We need a plate to carry a NEMA 23 stepper at the end of a linear slide: 0.75 kg, 0.9 N m, body 57 mm square, pilot 38.1 x 1.6 mm, flange 5 mm thick, four M4 x 12 screws through 5 mm holes on a 47.14 mm square.

Datum is the screw's axis in the plate's inner face. A rigid coupling, 20 mm in diameter, reaches 1 mm into the plate and decides where the motor's centre lies, so the plate must leave the motor at least 0.1 mm of freedom each way. Two 12 mm g6 guide shafts at y ±29 reach 6 mm in. They locate the plate, and must be free to grow by up to 0.5 mm.

The end of the base lies against the inner face from z -41.5 to -21.5, with M5 threads at y ±30, z -31.5. The underside of the base is the mounting face, so stay above it. Width at most 90 mm, top no higher than z 38. Indoors, 1,500 a year.

Two things must not fight over position here: the shafts place the plate, and the coupling places the motor.

The shaft bores are therefore close, 12.02 mm, and 7 mm deep, which leaves 1 mm beyond the shafts' ends. The base screws pass through 5.8 mm holes, with 0.4 mm of play each way, so they clamp without pulling the plate off the shafts. The central bore is 38.4 mm, 0.15 mm clear of the pilot all round, and goes right through, so the coupling has room.

The plate is 10 mm thick. The motor's M4 screws reach 7 mm into tapped through holes. Between the central bore and each shaft bore 3.8 mm of metal remains.

I mill it from 6061-T6 flat bar in two set-ups and anodise it black. It is 80 mm wide, its top is level with the motor's at z 28.5, and its foot ends 0.3 mm above the base's underside.

The model, in CadQuery:

```python
"""Motor plate."""

import cadquery as cq

WIDTH = 80
AXIS_Z = 41.5  # screw, guide shafts and motor above the underside
SHAFT_Y = 29
EDGE = 0.3  # broken edges, and the mouths of screw holes and shaft bores
LEAD_IN = 0.5  # mouths of the central bore
CORNER_R = 0.5
COUNTERBORE = {4: 8, 5: 9.5}
CORE_Y = 30
CORE_Z = 10
PLATE_T = 10
MOTOR_PLATE_H, MOTOR_PLATE_R = 70, 4
PLATE_HEAD_DEEP = 5.3  # counterbores in the outer face
PLATE_HOLE_D = 5.8  # ISO 273 coarse for M5: 0.4 each way
PLATE_LIFT = 0.3  # the foot never stands below the base's underside
SHAFT_SEAT_D = 12.02  # 12 G7
SHAFT_SLIDE_DEEP = 7
PILOT_BORE = 38.4  # NEMA 23 pilot, with 0.15 each way so that the motor centres on the rigid coupling
MOTOR_PITCH = 47.14
SIDES = (-1, 1)

SHAFT_SPOTS = [(s * SHAFT_Y, 0) for s in SIDES]
CORE_SPOTS = [(s * CORE_Y, CORE_Z - AXIS_Z) for s in SIDES]
MOTOR_SPOTS = [(i * MOTOR_PITCH / 2, j * MOTOR_PITCH / 2) for i in SIDES for j in SIDES]


def plate(height, top_r, seat_deep, screws):
    """The plate without its motor face. The origin is on the screw's axis, in the inner face.
    x runs across (the brief's y), y up (the brief's z), and the thickness toward -z, where the motor sits."""
    counterbores = (
        cq.Workplane("XY", origin=(0, 0, -PLATE_T))
        .pushPoints(screws)
        .circle(COUNTERBORE[5] / 2)
        .extrude(PLATE_HEAD_DEEP)
    )
    return (
        cq.Workplane("XY")
        .pushPoints([(0, (height + PLATE_LIFT) / 2 - AXIS_Z)])
        .rect(WIDTH, height - PLATE_LIFT)
        .extrude(-PLATE_T)
        .edges("|Z and >Y")
        .fillet(top_r)
        .edges("|Z and <Y")
        .fillet(CORNER_R)
        .pushPoints(SHAFT_SPOTS)
        .hole(SHAFT_SEAT_D, seat_deep)
        .cut(counterbores)
    )


mount = (
    plate(MOTOR_PLATE_H, MOTOR_PLATE_R, SHAFT_SLIDE_DEEP, CORE_SPOTS)
    .pushPoints(MOTOR_SPOTS)  # NEMA 23 face
    .hole(4)
    # outlines and mouths in both faces, before the holes that keep a sharp or wider mouth
    .faces("<Z or >Z")
    .edges()
    .chamfer(EDGE)
    .pushPoints(CORE_SPOTS)
    .hole(PLATE_HOLE_D)
    .pushPoints([(0, 0)])
    .hole(PILOT_BORE)
    .edges(cq.selectors.RadiusNthSelector(-1))
    .chamfer(LEAD_IN)
)

result = mount
```
